An air cylinder opens and shuts each jaw of a bag gripper by turning the jaw's shaft. This lever joins the two.

- Shaft: 30 mm in diameter, with a parallel key 8 wide and 20 long that stands 3 mm proud. With the jaw shut, the key points level toward the gripper's middle.
- Motion: the jaw must swing 50° for the cylinder's full 60 mm stroke. The shut position is 25° outward from upright, the open one 25° inward.
- Cylinder: its axis lies level, about 64 mm above the shaft's axis, in both end positions. It pushes or pulls with up to 1.9 kN. Its fork has a 16.4 mm slot and a 14 mm pin.
- Below the shaft, keep within 35 mm of its axis; bags pass there.
- On the outward side, keep clear of a fixed plate that crosses the lever's path. It starts 40 mm outward of the shaft's axis and lies 32 to 44 mm above it.
- The lever must not creep along the shaft.
- Some 600 strokes an hour in dust, no regular greasing.

Needed: 120 a year.

Stroke and swing fix the length: 30 mm / sin 25° = 71 mm between shaft and pin. At both ends the pin is then 64 mm above the shaft, in line with the cylinder.

The thickness is 16 mm, to fit the fork's slot with 0.4 mm to spare. Rolled 16 mm plate can be up to about 1 mm too thick for that, so the lever is cut from 18 mm plate and both faces are milled to 16 mm. At mid-swing the torque is 1.9 kN x 71 mm = 135 N m. On the key's 3 x 16 mm flank that presses with about 190 MPa, so I take S355 rather than a softer steel.

The outline is laser-cut: a hub of radius 27, an eye of radius 14 and straight sides between them. With the jaw shut, the outer side clears the fixed plate by only 0.8 mm, so the outline must not grow there. Both bores are then finished in one set-up. The eye is reamed to 16 mm for a dry plain bush round the 14 mm pin. The keyway is broached 115° from the arm, as the shut position asks. An M6 set screw through the hub presses on the key and stops the lever creeping.

The part in CadQuery (millimetres):

```python
"""Jaw lever."""

import math
import cadquery as cq

LEAD_IN = 0.5


def polar(r, angle):
    return (r * math.cos(math.radians(angle)), r * math.sin(math.radians(angle)))


JAW_SWING = 50
KEY_W = 8
KEYWAY = 3.3
JAW_SHAFT_D = 30
LEVER_R, LEVER_T, LEVER_HUB = 71, 16, 27
LEVER_EYE, PIN_D = 14, 14
EYE_BUSH = (PIN_D, PIN_D + 2, 15)
PIN_X, PIN_Y = polar(LEVER_R, 90 - JAW_SWING / 2)
LEVER_SET_SCREW = 6

lean, axis = math.degrees(math.asin((LEVER_HUB - LEVER_EYE) / LEVER_R)), 90 - JAW_SWING / 2
hub, eye = (
    [(x + dx, y + dy) for dx, dy in (polar(r, axis + s * (90 - lean)) for s in (-1, 1))]
    for (x, y), r in (((0, 0), LEVER_HUB), ((PIN_X, PIN_Y), LEVER_EYE))
)

lever = (
    cq.Workplane("XY")
    .moveTo(*hub[0])
    .lineTo(*eye[0])
    .threePointArc(polar(LEVER_R + LEVER_EYE, axis), eye[1])
    .lineTo(*hub[1])
    .threePointArc(polar(-LEVER_HUB, axis), hub[0])
    .close()
    .extrude(LEVER_T / 2, both=True)
)

# reamed bores, countersunk on the top face
lever = (
    lever.faces(">Z")
    .workplane(origin=(0, 0, 0))
    .pushPoints([(PIN_X, PIN_Y)])
    .cskHole(EYE_BUSH[1], EYE_BUSH[1] + 2 * LEAD_IN, 90)
)
bore_d = JAW_SHAFT_D + 0.02
lever = (
    lever.faces(">Z")
    .workplane(origin=(0, 0, 0))
    .pushPoints([(0, 0)])
    .cskHole(bore_d, bore_d + 2 * LEAD_IN, 90)
)

set_screw = (
    cq.Workplane("YZ", origin=(-LEVER_HUB, 0, 0))
    .circle(LEVER_SET_SCREW / 2)
    .extrude(LEVER_HUB - JAW_SHAFT_D / 2 + 1)
)
keyway = cq.Workplane("XY").box(
    JAW_SHAFT_D / 2 + KEYWAY, KEY_W, 2 * LEVER_T, centered=(False, True, True)
).translate((-(JAW_SHAFT_D / 2 + KEYWAY), 0, 0))

result = lever.cut(set_screw).cut(keyway)
```
